A hydraulic power unit on the floor is covered by a sheet-metal hood. This is the hood's rear wall. Positions are from the middle of the wall, seen with + on the hose side, and from the floor.

- The hood is 610 mm wide and 540 mm high. Its top and ends are 2 mm sheet, and this wall closes their rear edges.
- Two oil hoses, 16 mm thick, leave at +180 and +215, 400 mm up. Two cables of up to 9 mm leave at +135 and +155, 370 and 420 mm up.
- The hood must lift straight off with all four connected.
- A 2.2 kW motor lies from -260 to +30, centred 405 mm up, and needs cooling air.
- Two M5 screws at 270 mm to either side, 30 mm up, hold the hood to a tray.
- Twelve a year.

Lifting the hood off over connected hoses means that the wall must be open from their height down to the floor. I cut a gate 130 mm wide, from +110 to +240, and 445 mm high. It leaves at least 17 mm beside the outer hose and over 20 mm above the upper cable. Its upper corners have 15 mm radii.

Beside it are ten slots, each 320 x 10 mm, from -260 to +60. They start 120 mm up and follow every 40 mm, so cool air enters low and warm air leaves beside the motor. Together they open 320 cm². Whether that is enough on a hot day must be measured.

The wall is a flat 2 mm S235 sheet, 610 x 540 mm, the same gauge as the hood, so that the edges weld evenly. The laser cuts the outline, gate, slots and two 5.5 mm screw holes in one go. It is welded on and painted with the hood.

The model, in CadQuery:

```python
"""Power cover back."""

import cadquery as cq

SHEET = 2
POWER_L = 610
POWER_H = 540
BOTH = (-1, 1)

POWER_SCREW_X = 270
POWER_SCREW_Z = 30


def make_power_cover_back():
    """With the motor's vents, and a gate so that the cover lifts off over the hoses"""
    gate = (
        cq.Workplane("XZ")
        .moveTo((110 + 240) / 2, 445 / 2)
        .rect(240 - 110, 445)
        .extrude(SHEET, both=True)
        .edges("|Y and >Z")
        .fillet(15)
    )
    return (
        cq.Workplane("XZ")
        .moveTo(0, POWER_H / 2)
        .rect(POWER_L, POWER_H)
        .pushPoints([((-260 + 60) / 2, z + 5) for z in range(120, 500, 40)])
        .rect(260 + 60, 10)
        .extrude(SHEET / 2, both=True)
        .edges("|Y")
        .fillet(4)
        .cut(gate)
        .pushPoints([(s * POWER_SCREW_X, POWER_SCREW_Z) for s in BOTH])
        .circle(5.5 / 2)
        .cutThruAll()
    )


result = make_power_cover_back()
```
